- Locks a folding boom of a spraying drone in line, by hand, and takes up the joint's play.
- Datum: the joint face, x outboard along the boom.
- Fixed side: a jaw with an outside cone, 51 mm across at x = 18 and 48.6 at x = 30. It bears within 45 degrees of its middle.
- Swinging side: a male M48 x 1.5 thread from x = 32 to 56, then a 45 mm tail to x = 92. An O-ring of 46 mm outside diameter sits on the tail at x = 84.
- The hinge's tongue stands out beyond the thread as far as x = 17.5.
- Wear may need up to 4 mm of further tightening. Loosened, the collar must clear the jaw and stay on its thread.
- The joint carries 60 N·m of bending; the hand gives about 5 N·m.
- Wet and gritty; 6,000 a year.

A cone that matches the jaw turns hand torque into a grip without play. The collar's mouth is at x = 21.5 when new, so 8.5 mm of cone bears and 4 mm remains before the tongue. The thread starts at x = 34, which leaves the same 4 mm to the jaw's tip.

Twenty millimetres of thread engage. Nine turns move the collar 13.5 mm: its mouth then stands 5 mm past the jaw, with 7 mm of full thread still held.

Behind the thread, a relief gives the threading tool its run-out. The 45.5 mm bore then runs over the tail and squeezes the O-ring, whose friction keeps the collar from creeping. The collar goes on over the tail's end, so the ring, 0.5 mm larger than the bore, enters it from the relief. A square edge there could cut the ring, so the bore opens in a lead-in 2 mm long, from 47 mm across at x = 60 to 45.5 at x = 62.

All these faces share one axis, so the collar is turned from 6061-T6. The outside is 55 mm, with twelve milled flutes for wet hands. They are only 1.2 mm deep, because the wall over the relief is then 2 mm. Hard anodising protects thread and cone from wear.

The model, in CadQuery:

```python
"""Lock collar. The origin lies in the joint face, and z is the brief's x."""

import cadquery as cq

KNUCKLE_L = 17.5
JAW_D = 51
JAW_TIP_D = 48.6
JAW_L = 30
CONE_L = 12
LOCK_D = 48
TAIL_END = 92
COLLAR_D, COLLAR_BORE, COLLAR_RELIEF_D, COLLAR_RELIEF = 55, 45.5, 48.6, (54, 60)
COLLAR_LEAD_D, COLLAR_LEAD_L = 47, 2  # the O-ring enters the bore from the relief
COLLAR_TAKE_UP = 4  # the collar can run on so far while its cone takes up the play of thread, hinge and jaw
COLLAR_MOUTH, COLLAR_THREAD_START = KNUCKLE_L + COLLAR_TAKE_UP, JAW_L + COLLAR_TAKE_UP
GRIP_FLUTE_D, COLLAR_FLUTES, COLLAR_FLUTE_DEPTH, COLLAR_FLUTE_START = 12, 12, 1.2, 38


def grip_flutes(count, d, depth, start, length):
    """Along z, round a grip of diameter d."""
    return (
        cq.Workplane("XY", origin=(0, 0, start))
        .polarArray((d + GRIP_FLUTE_D) / 2 - depth, 0, 360, count)
        .circle(GRIP_FLUTE_D / 2)
        .extrude(length)
    )


def half_section(*corners):
    """The section of a turned piece from its corners (diameter, z)."""
    return cq.Workplane("XZ").polyline([(d / 2, z) for d, z in corners]).close()


mouth, (r0, r1) = COLLAR_MOUTH, COLLAR_RELIEF
mouth_d = JAW_TIP_D + (JAW_D - JAW_TIP_D) * (JAW_L - mouth) / CONE_L
collar = half_section(
    (mouth_d, mouth), (COLLAR_D - 1, mouth), (COLLAR_D, mouth + 0.5), (COLLAR_D, TAIL_END - 5), (COLLAR_D - 5, TAIL_END), (COLLAR_BORE + 1, TAIL_END),
    (COLLAR_BORE, TAIL_END - 0.5), (COLLAR_BORE, r1 + COLLAR_LEAD_L), (COLLAR_LEAD_D, r1), (COLLAR_RELIEF_D, r1), (COLLAR_RELIEF_D, r0), (LOCK_D, r0), (LOCK_D, COLLAR_THREAD_START),
    (JAW_TIP_D, COLLAR_THREAD_START), (JAW_TIP_D, JAW_L),
).revolve(360, (0, 0, 0), (0, 1, 0))
collar = collar.cut(grip_flutes(COLLAR_FLUTES, COLLAR_D, COLLAR_FLUTE_DEPTH, COLLAR_FLUTE_START, TAIL_END))

result = collar
```
